In an electric drone, two battery racks share one minus conductor, to which eight motor circuits return. Design that conductor. The datum is its middle, with X along it.

- Two feed terminals with M8 screws at X = ±140 mm, one for each rack.
- Four insulated posts with M6 threads at X = ±14 and ±38 mm. Their tops are level with the feed terminals.
- Each post takes two cable lugs with palms 14 mm wide.
- Current from each rack: 310 A in hover, up to 800 A for seconds.
- It sits in a closed bay without forced air, and vibrates with the rotors.
- 60 a year.

All six contacts lie level and in line, so a flat straight bar does the job with no bends. Copper keeps the loss small in a bay without airflow.

I use 25 × 4 mm. At an M8 hole (25 − 9) × 4 = 64 mm² remains, which is 4.8 A/mm² in hover and 12.5 A/mm² in the short peaks. From a feed to the posts the full section has about 20 µΩ, so each side makes some 2 W in hover.

The bar is 305 mm long, which leaves 12.5 mm of copper beyond each feed screw's centre. The 25 mm width also carries the whole round end of a 14 mm lug palm. Holes are 9 mm and 6.6 mm, so the screws find their threads despite the tolerance of six separate terminals. The outline and holes are laser cut in one go, with 3 mm corners, and the bar is tinned to keep the contact faces from oxidising.

The model, in OpenSCAD:

```openscad
// Distribution bar.

$fn = 96;

CLEAR_M6 = 6.6;  // ISO 273 clearance holes
CLEAR_M8 = 9;
MINUS_BAR_W = 25;
BAR_T = 4;
MINUS_POST_XS = [14, 38];
FEED_X = 140;
CORNER_R = 3;
eps = 0.01;

module rounded_rectangle(size, r) {
    offset(r = r)
        square([size[0] - 2 * r, size[1] - 2 * r], center = true);
}

module hole(x, d) {
    translate([x, 0, -eps])
        cylinder(d = d, h = BAR_T + 2 * eps);
}

// common to both racks
module bar() {
    difference() {
        linear_extrude(height = BAR_T)
            rounded_rectangle([2 * FEED_X + MINUS_BAR_W, MINUS_BAR_W], CORNER_R);
        for (s = [1, -1]) {
            for (x = MINUS_POST_XS)
                hole(s * x, CLEAR_M6);
            hole(s * FEED_X, CLEAR_M8);
        }
    }
}

bar();
```
